- Passes the thrust of a pipe cutter's feed screw into its disc springs, and protects them from being pressed flat.
- Datum: the screw's shoulder, which is Ø10 with a 0.5 mm chamfer and has a Ø6 spigot in front.
- Springs: bore Ø8.2. The pack is 6.1 mm long as fitted, and its far end lies 7.3 mm from the shoulder.
- A hardened tip on the same spigot has a flat end, Ø7.9 outside and Ø6.2 inside with a 0.2 mm chamfer on both edges, 3.3 mm from the shoulder. It must be stopped when it has come 1.5 mm nearer.
- When the tool is fully open, this piece seats in a Ø12.6 recess round the frame's M10 thread.
- Thrust 690 N in use, 1,800 N at worst.
- Greased; 10,000 a year.

Two lengths follow from the neighbours. The flange is 7.3 − 6.1 = 1.2 mm thick, and flange and pilot together are 3.3 − 1.5 = 1.8 mm long, which leaves a 0.6 mm pilot.

The pilot is Ø7.9, so it centres the first disc and also meets the tip before the springs are flat. That contact is the hard spot: the tip's chamfered end leaves about 10 mm², or 180 MPa if it took the whole 1,800 N. So the collar is 42CrMo4, turned, hardened, tempered and blackened.

The flange is Ø12. That covers the disc's inner edge, and stands 1 mm beyond the M10 thread all round to seat in the boss. The bore is Ø6.2, loose enough to leave unground, with a 0.2 mm chamfer at the shoulder end.

CAD program (OpenSCAD, mm):

```openscad
// Thrust collar. Lies on the spindle's shoulder and loads the discs; it seats in the boss at full opening.

$fn = 96;

SPIGOT_BORE = 6.2;
COLLAR_D = 12;
COLLAR_T = 1.2;
// collar and tip centre the discs, and meet before these are flat
PILOT_D = 7.9;
PILOT_L = 0.6;
PILOT_BREAK = 0.2;

eps = 0.01;

module collar() {
    difference() {
        union() {
            cylinder(d = COLLAR_D, h = COLLAR_T);
            cylinder(d = PILOT_D, h = COLLAR_T + PILOT_L);
        }
        translate([0, 0, -eps])
            cylinder(d = SPIGOT_BORE, h = COLLAR_T + PILOT_L + 2 * eps);
        translate([0, 0, -eps])
            cylinder(
                r1 = SPIGOT_BORE / 2 + PILOT_BREAK + eps,
                r2 = SPIGOT_BORE / 2,
                h = PILOT_BREAK + eps
            );
    }
}

collar();
```
